The first segment of a robotic little finger links the knuckle to the next segment. Datum: the knuckle axis, with the finger pointing forward at its rest angle, raised 11° from the palm. Places are taken along and square to the finger.

- Knuckle: a 4 mm steel rod in a palm slot 13.8 mm wide. The slot clears a round end of 8.6 mm radius.
- Stop: a palm tooth 2.6 mm wide stands in the slot's middle. Its sloping face runs from 4.7 mm behind and 2.4 mm above the axis to 7.9 mm behind and 7.4 mm above. The open finger rests on it.
- Next joint: 37.5 mm ahead, folding down 90°. The next segment is a fork of 9 mm radius, 17 mm wide outside and 12.2 mm inside, with 6 mm pivots from both sides.
- A 1.6 mm cord leaves the palm 9.5 mm below the knuckle axis, taken square to the palm, and runs on into the fork 4.5 mm below its axis.
- Elastics, 0.6 mm, cross both joints over the back. A bead of hot glue on the back, 6 mm ahead of the knuckle axis, fixes the knuckle's.
- Bump load: up to 30 N on this finger. Quantity: 10 a year.

Rod, tooth and cord all want the middle of a slot only 13.8 mm wide. I make the segment 13 mm wide, with 8.2 mm end radius, and print it in PLA on its back so that the layers run along it.

A central slot of 3.8 mm at the knuckle takes the tooth and lets the cord pass under the rod. Its rear upper face is cut to the tooth's slope, so the finger rests on a flat and not on an edge. The two cheeks left are 4.6 mm each. With 30 N they bear on the rod with 30 / (9.2 × 4) = 0.8 MPa. The rod's bore is 4.4 mm.

The cord's bore lies 5.8 mm below the axes, lower than in the fork, for more leverage at the knuckle.

The front end narrows to 11.4 mm, with two 2.4 mm cheeks and a free pocket between them. Two tie holes in the back hold the elastics.

The model, in FreeCAD:

```python
"""Little finger base. The origin is on the knuckle axis; the finger lies level along -y, back up."""

import math

import FreeCAD as App
import Part
from FreeCAD import Vector

BEAD_AT = (-2, -6)
ROD_BORE_D = 4.4
FINGERS = {"Index": (31.5, 19.5, 18, 36, 27.5), "Middle": (7.5, 21, 19, 39, 27.5), "Ring": (-16.5, 19.5, 18, 36, 27.5), "Little": (-38.5, 17, 13, 37.5, 21)}
FORK_R = 9
TONGUE_R = 8.2
CHEEK, GAP, EDGE = 2.4, 0.4, 1.2
TONGUE_LIP = 5
SHOULDER_LIP = 6.5
LIP_THICK = 3.6
PIVOT_BORE_D = 6.4
CORD_WAY_D = 2.8
CORD_DROP = 4.5
BASE_DROP = 5.8
ELASTIC_WAY_D = 1.6
ELASTIC_SINK = 2
HEEL_AT = (5.2, 3.2)
HEEL_ANGLE = 58
HEEL_REACH = 5
TIE_HOLE_D, TIE_INSET = 2, 4  # in the back; the front hole is inset from the pocket's lip, the rear one is set from the glue bead


def side_prism(corners, width):
    """A prism centred on x = 0 over a side view given as (y, z) corners."""
    points = [Vector(-width / 2, y, z) for y, z in corners]
    return Part.Face(Part.makePolygon(points + points[:1])).extrude(Vector(width, 0, 0))


def cross_bore(y, diameter, width):
    """A cylinder along x, centred on x = 0, with its axis at y."""
    return Part.makeCylinder(diameter / 2, width, Vector(-width / 2, y, 0), Vector(1, 0, 0))


def bar(length, radius, width):
    """A blank with round ends and eased edges."""
    x = -width / 2
    front_top, front_bottom = Vector(x, -length, radius), Vector(x, -length, -radius)
    rear_top, rear_bottom = Vector(x, 0, radius), Vector(x, 0, -radius)
    outline = Part.Wire([
        Part.LineSegment(rear_top, front_top).toShape(),
        Part.Arc(front_top, Vector(x, -length - radius, 0), front_bottom).toShape(),
        Part.LineSegment(front_bottom, rear_bottom).toShape(),
        Part.Arc(rear_bottom, Vector(x, radius, 0), rear_top).toShape(),
    ])
    part = Part.Face(outline).extrude(Vector(width, 0, 0))
    edges = [e for e in part.Edges if abs(abs(e.CenterOfMass.x) - width / 2) < 1e-4]
    return part.makeFillet(EDGE, edges)


def swing_room(x, y, way, radius, lip):
    """Side view of the room in which a round end at y folds through a right angle; the segment lies on toward way."""
    far = 2 * radius
    angle = math.acos(lip / radius)

    def on_arc(a):
        return Vector(x, y + way * radius * math.cos(a), radius * math.sin(a))

    corners = [
        on_arc(0),
        Vector(x, y + way * radius, -far),
        Vector(x, y - way * far, -far),
        Vector(x, y - way * far, far),
        Vector(x, y + way * lip, far),
        on_arc(angle),
    ]
    edges = [Part.LineSegment(a, b).toShape() for a, b in zip(corners, corners[1:])]
    edges.append(Part.Arc(on_arc(angle), on_arc(angle / 2), on_arc(0)).toShape())
    return Part.Face(Part.Wire(edges))


def tongue_room(y, way, radius, fork_radius, width):
    """What is cut from a round end to leave two inner cheeks: the shoulders, the cord's pocket and the pivots' bores."""
    outer = width / 2 - CHEEK - GAP
    lip, wall = TONGUE_LIP * way, (radius + 1) * way
    shoulders = [
        swing_room(side * outer, y, way, fork_radius + GAP, SHOULDER_LIP).extrude(Vector(side * 2 * CHEEK, 0, 0))
        for side in (-1, 1)
    ]
    corners = [(-wall, -radius - 1), (wall, -radius - 1), (wall, radius - LIP_THICK), (lip, radius - LIP_THICK), (lip, radius + 1), (-wall, radius + 1)]
    pocket = side_prism([(y + dy, z) for dy, z in corners], 2 * (outer - CHEEK))
    bores = cross_bore(y, PIVOT_BORE_D, width)
    return pocket.multiFuse(shoulders + [bores]).removeSplitter()


def cord_ways(start, end, radius, ties, drop=CORD_DROP):
    """The tendon's bore under the axes, from y = start to end; over them tie holes and a bore, at whose mouths the elastics are knotted."""
    forward = Vector(0, -1, 0)
    tendon = Part.makeCylinder(CORD_WAY_D / 2, start - end, Vector(0, start, -drop), forward)
    elastic = Part.makeCylinder(ELASTIC_WAY_D / 2, start - end, Vector(0, start, radius - ELASTIC_SINK), forward)
    holes = [Part.makeCylinder(TIE_HOLE_D / 2, 2 * ELASTIC_SINK, Vector(0, y, radius - ELASTIC_SINK - 1)) for y in ties]
    return tendon.multiFuse([elastic] + holes).removeSplitter()


def heel(width):
    """The tooth of the palm that the open finger rests on, as it stands in the finger's slot."""
    y, z = HEEL_AT
    way_y, way_z = math.cos(math.radians(HEEL_ANGLE)), math.sin(math.radians(HEEL_ANGLE))
    tip = (y - way_y, z - way_z)
    root = (y + way_y * HEEL_REACH, z + way_z * HEEL_REACH)
    back = TONGUE_R + 2
    return side_prism([tip, (back, 0), (back, root[1]), root], width)


finger = "Little"

_, width, root_width, length, _ = FINGERS[finger]
wall = TONGUE_R + 1
slot = CORD_WAY_D + 1

segment = bar(length, TONGUE_R, root_width)
segment = segment.cut(tongue_room(-length, 1, TONGUE_R, FORK_R, width))
segment = segment.cut(cord_ways(BEAD_AT[1], -length, TONGUE_R, [BEAD_AT[1] - 1, TONGUE_LIP + TIE_INSET - length], BASE_DROP))
segment = segment.cut(Part.makeBox(slot, 2 * wall, 2 * wall, Vector(-slot / 2, -wall, ROD_BORE_D / 2 + 1 - 2 * wall)))  # the tendon passes under the rod
segment = segment.cut(heel(slot))
segment = segment.cut(cross_bore(0, ROD_BORE_D, 2 * width))

result = segment.removeSplitter()
Part.show(result)
```
